- Links a ball nut to the table that it drives. The same piece serves three axes: 300 a year for 100 machines.
- Datum: the screw's axis; x = 0 at the nut's flange face, z toward the table.
- Nut: body 28 mm across, x = 0 to 40; four M5 flange screws on a 38 mm circle; grease hole on top at x = 20.
- Table: underside at z = 40, four M5 screws at x = 10 and 30, y = ±22.
- Inductive sensors, 5 mm range on steel, must see this part. Their tops are at z = −25, from y = −42 to −12.
- Buffers 18 mm across, centred at y = 35 with tops at z = −10, stop it at both ends of travel.
- Rails leave y = ±58 free.
- A grease gun can only come along the screw, from +x.
- Peak thrust: 2,100 N.

This block has four jobs: it carries the nut, drives the table, trips the sensors and hits the stops. The sensors settle the material. Its underside at z = −22 passes them at 3 mm. They see steel at 5 mm but aluminium at less than half that, so it is C45, milled and blackened.

It is 76 mm wide, so it overlaps each buffer by 12 mm in width, and by 12 mm in height. The same width covers most of the sensors on the other side.

Thrust acts 40 mm below the table and tilts the block with 2,100 × 40 = 84 N m. About its end edge, the far pair of table screws takes about 1.3 kN each, which M5 holds.

The 28.05 mm bore guides the nut over its full 40 mm. Grease enters by an M6 nipple hole in the +x face, at z = 27, and meets a 4 mm hole drilled down from the top to the nut. The table closes that hole's upper end, so it needs no plug.

CAD program (FreeCAD, mm):

```python
"""Nut block."""

import math
import FreeCAD as App
import Part
from FreeCAD import Vector

X, Z = Vector(1, 0, 0), Vector(0, 0, 1)


def tan(degrees):
    return math.tan(math.radians(degrees))


G_EIGHTH = 9.728  # pipe thread G1/8
PITCH = {3: 0.5, 4: 0.7, 5: 0.8, 6: 1, 8: 1.25, G_EIGHTH: 0.907, 10: 1.5, 12: 1.75, 20: 2.5}
CORE = {3: 2.5, 4: 3.3, 5: 4.2, 6: 5, 8: 6.8, G_EIGHTH: 8.8, 10: 8.5, 12: 10.2, 20: 17.5}
DRILL_POINT = 118
SMALL_PORT = 8
RAIL_SEAT = 10
CARRIAGE_HIGH = 30
TABLE_UNDER = RAIL_SEAT + CARRIAGE_HIGH
NUT_LONG = 40
NUT_BLOCK_HALF = 38
NUT_BLOCK_FOOT = -22
NUT_BORE = 28.05
NUT_SEATS = [Vector(-10, 38 / 2 * math.cos(math.radians(a)), 38 / 2 * math.sin(math.radians(a))) for a in (45, 135, 225, 315)]
NUT_BLOCK_SEATS = [Vector(x, y, TABLE_UNDER + 11) for x in (10, 30) for y in (-22, 22)]
NUT_NIPPLE_SEAT = Vector(NUT_LONG, 0, 27)  # the gun comes along the screw, under the table's end
GREASE_WAY, GREASE_WAY_D = Vector(NUT_LONG / 2, 0, TABLE_UNDER), 4


def drill(seats, way, d, depth):
    return [Part.makeCylinder(d / 2, depth, seat, way) for seat in seats]


def point(d):
    return d / 2 / tan(DRILL_POINT / 2)


def blind(seats, way, d, depth):
    """Holes that end in the drill's point."""
    points = [Part.makeCone(d / 2, 0, point(d), seat + way * depth, way) for seat in seats]
    return drill(seats, way, d, depth) + points


def tap(seats, way, thread, screw):
    """Holes that are tapped two pitches past a screw of this length, and drilled two more."""
    core, tapped, drilled = CORE[thread], screw + 2 * PITCH[thread], screw + 4 * PITCH[thread]
    return drill(seats, way, thread, tapped) + blind(seats, way, core, drilled)


nut_block = Part.makeBox(NUT_LONG, 2 * NUT_BLOCK_HALF, TABLE_UNDER - NUT_BLOCK_FOOT, Vector(0, -NUT_BLOCK_HALF, NUT_BLOCK_FOOT))
nut_block = nut_block.cut(Part.makeCylinder(NUT_BORE / 2, NUT_LONG, Vector(0, 0, 0), X))
nut_block = nut_block.cut(tap(NUT_SEATS, X, 5, 20) + tap(NUT_BLOCK_SEATS, -Z, 5, 20))
nut_block = nut_block.cut(drill([GREASE_WAY], -Z, GREASE_WAY_D, TABLE_UNDER))  # the table shuts it
nut_block = nut_block.cut(blind([NUT_NIPPLE_SEAT], -X, CORE[6], NUT_LONG / 2 + 3))
nut_block = nut_block.cut(drill([NUT_NIPPLE_SEAT], -X, 6, SMALL_PORT))

result = nut_block
Part.show(result)
```
